A joint's brake needs a wheel that turns with the 25 mm motor axle by friction alone, and that a pin can catch at 3,030 rpm.

All radii are from the axle's centre. Spring rings and a washer, out to radius 17.5 mm, press on both faces of the wheel with 360 N; it must slip between them at 1.1 to 1.75 N m. The pin stands at radius 41 mm. Dropped, its head is 10 mm across and blocks the way; lifted, its 4 mm stem remains, and the wheel must clear it. The lifted head leaves 2 mm of height above the wheel's underside.

The motor turns 101 times for one turn of the joint, and with the pin down the joint may move 1° at most before the catch. The wheel's own inertia makes the blow, so keep it light. Greased, inside a closed housing. 4,500 a year.

One degree at the joint is 101° at the motor, so the wheel needs at least four arms. I take four: every further arm adds inertia, and so a harder blow.

Slip torque is no threat. 1.75 N m at 38.6 mm is 45 N, which bends the arm with under 40 MPa. The stop from full speed is what counts. So each arm tapers from 11 mm at the hub to 3.2 mm at its tip, which spreads the bending, and 14 mm radii lead it into the hub. I estimate 1,200 MPa at most, in strip of 1,400 MPa; that has to be tested.

The arms end at 38.6 mm, 0.4 mm short of the lifted pin's stem and 2.6 mm inside its head. The hub, 36 mm across, covers the friction faces. The bore clears the axle by 0.12 mm.

Laser cutting takes 1.5 mm strip that is hard already, so nothing warps in a later quench.

The part in CadQuery (millimetres):

```python
"""Large star wheel."""

import cadquery as cq

axle_r = 12.5
shim_r = 17.5  # the brake's washers
catch_r = 41  # the brake pin
star_arm = (11, 3.2)  # width at hub and tip
star_root = 14  # radius
STAR = 1.5
STAR_ARMS = 4
STEM_R = 2


def star_outline():
    """Few arms keep it light, and their taper and wide roots spread the blow: caught at full speed, they bear 1200 or 750 MPa at most."""
    hub, tip, (root, end) = shim_r + 0.5, catch_r - STEM_R - 0.4, star_arm
    start = root + (root - end) * (hub - axle_r) / (tip - hub)
    arm = (
        cq.Workplane("XY")
        .polyline([(axle_r, -start / 2), (tip, -end / 2), (tip, end / 2), (axle_r, start / 2)])
        .close()
        .extrude(STAR)
    )
    outline = cq.Workplane("XY").circle(hub).extrude(STAR)
    for k in range(STAR_ARMS):
        outline = outline.union(arm.rotate((0, 0, 0), (0, 0, 1), k * 360 / STAR_ARMS))
    roots = cq.selectors.BoxSelector((-hub, -hub, 0), (hub, hub, STAR))
    return outline.edges("|Z").edges(roots).fillet(star_root)


star_bore_r = axle_r + 0.12

bore = cq.Workplane("XY").circle(star_bore_r).extrude(STAR)
result = star_outline().cut(bore)
```
